- Carries the lower run of the energy chain that feeds a moving foam-cutter table.
- Datum: front face and top of the machine's cross-member, which is 200 deep. All lengths run to the rear.
- The cross-member has an M6 thread at 165. Cables come up through it at 100, in a grommet 37 across.
- The chain is 50 wide and 23 high. Its fixed end is at 270, held by two M4 screws, 28 apart, that go on into an anchor plate below.
- At the table's rear position the chain's loop reaches to about 1500.
- The next support is a 50 square cross tube. Its front face is at 1935, and its underside is 3 above the datum.
- Chain and cables weigh about 2 kg. 40 a year.

The chain needs a floor only as far as 1500 mm, but the nearest support is at 1935 mm. The tray therefore runs on to the cross tube and is welded there; one M6 screw holds the front. It starts at 130 mm, clear of the cable grommet, and is 1805 mm long.

It is a channel folded from 2 mm S235, 70 mm wide and 30 mm high. The sides keep the chain in its lane, with 8 mm of play on each side, and they make the tray stiff. With chain and own weight, some 55 N over 1770 mm, it sags about 0.9 mm. A flat strip of the same width and thickness would sag some 0.3 m.

The blank is laser-cut with its three holes: one of 6.6 mm for the front screw and two of 4.5 mm for the chain's end. Two bends finish it. Cut edges are broken by 0.3 mm, because cables and hands pass over them.

The model, in build123d:

```python
"""Chain tray.

The origin is the middle of the underside at the rear end, 1935 behind the brief's datum and level with it.
z runs to the front, and y up.
"""

from build123d import *

X, Y, Z = Vector(1, 0, 0), Vector(0, 1, 0), Vector(0, 0, 1)
UNDER = (Align.CENTER, Align.CENTER, Align.MAX)


def row(pitch, count, middle=0):
    return [middle + pitch * (k - (count - 1) / 2) for k in range(count)]


CLEAR = {3: 3.4, 4: 4.5, 5: 5.5, 6: 6.6, 8: 9, 10: 11, 12: 13.5, 14: 15.5}
EDGE_BREAK = 0.3  # brushed off the cut edges of sheet and tube that a hand meets
COLUMN_D = 200
MID_Y = COLUMN_D / 2
CROSS = (50, 50, 3)
CROSS_Y = [MID_Y + v for v in (-2215, -1860, 1860, 2215)]
TRAY = (70, 30, 2)
TRAY_Y = (130, CROSS_Y[2] - CROSS[0] / 2)
TRAY_SCREW_Y = 165
CHAIN_SCREWS = [(u, 0) for u in row(28, 2)]
CHAIN_Y = 270


def at(x, y, z, axis=Z, across=None):
    """A place whose z points along axis, and whose x points along across."""
    return Location(Plane((x, y, z), x_dir=across if across is not None else Y if abs(axis.X) > 0.9 else X, z_dir=axis))


def drill(places, d, depth):
    with Locations(*places):
        Cylinder(d / 2, depth, align=UNDER, mode=Mode.SUBTRACT)


def outline(points, plane=Plane.XY):
    with BuildSketch(plane) as sketch:
        with BuildLine():
            Polyline(*points, close=True)
        make_face()
    return sketch.sketch


def folded(path, t, radius=None):
    """The section of a bent strip: path is one face, and the metal lies to its left."""
    radius, points = radius or t, [Vector(*p) for p in path]
    ways = [(b - a).normalized() for a, b in zip(points, points[1:])]
    lefts = [Z.cross(way) for way in ways]
    other = [p + (a + b) * (t / (1 + a.dot(b))) for p, a, b in zip(points, lefts[:1] + lefts, lefts + lefts[-1:])]
    with BuildSketch() as section:
        add(outline(points + other[::-1]))
        for near, far, a, b in zip(points[1:], other[1:], ways, ways[1:]):
            outside, inside = (near, far) if a.cross(b).Z > 0 else (far, near)
            fillet(section.vertices().sort_by_distance(inside)[0], radius)
            fillet(section.vertices().sort_by_distance(outside)[0], radius + t)
    return section.sketch


def break_edges(part, t, size, holes=False):
    """Breaks the cut edges of a wall, t thick, on both its faces; round holes only where they lie open. With size 0 it stays as it is cut."""
    if not size:
        return
    normals = {}
    for face in part.faces():
        for edge in face.edges():
            if (holes or not edge.is_closed) and abs(edge.length - t) > 1e-4:
                normals.setdefault(edge, []).append(face.normal_at(edge @ 0.5))
    chamfer([edge for edge, sides in normals.items() if sides[0].dot(sides[-1]) < 0.5], size)


edge = EDGE_BREAK

width, height, t = TRAY
with BuildPart() as part:
    extrude(folded([(-width / 2, height), (-width / 2, 0), (width / 2, 0), (width / 2, height)], t, 2 * t), TRAY_Y[1] - TRAY_Y[0], dir=Z)
    break_edges(part, t, edge)
    drill([at(0, t, TRAY_Y[1] - TRAY_SCREW_Y, Y)], CLEAR[6], t)
    drill([at(u, t, TRAY_Y[1] - CHAIN_Y, Y) for u, _ in CHAIN_SCREWS], CLEAR[4], t)

result = part.part
```
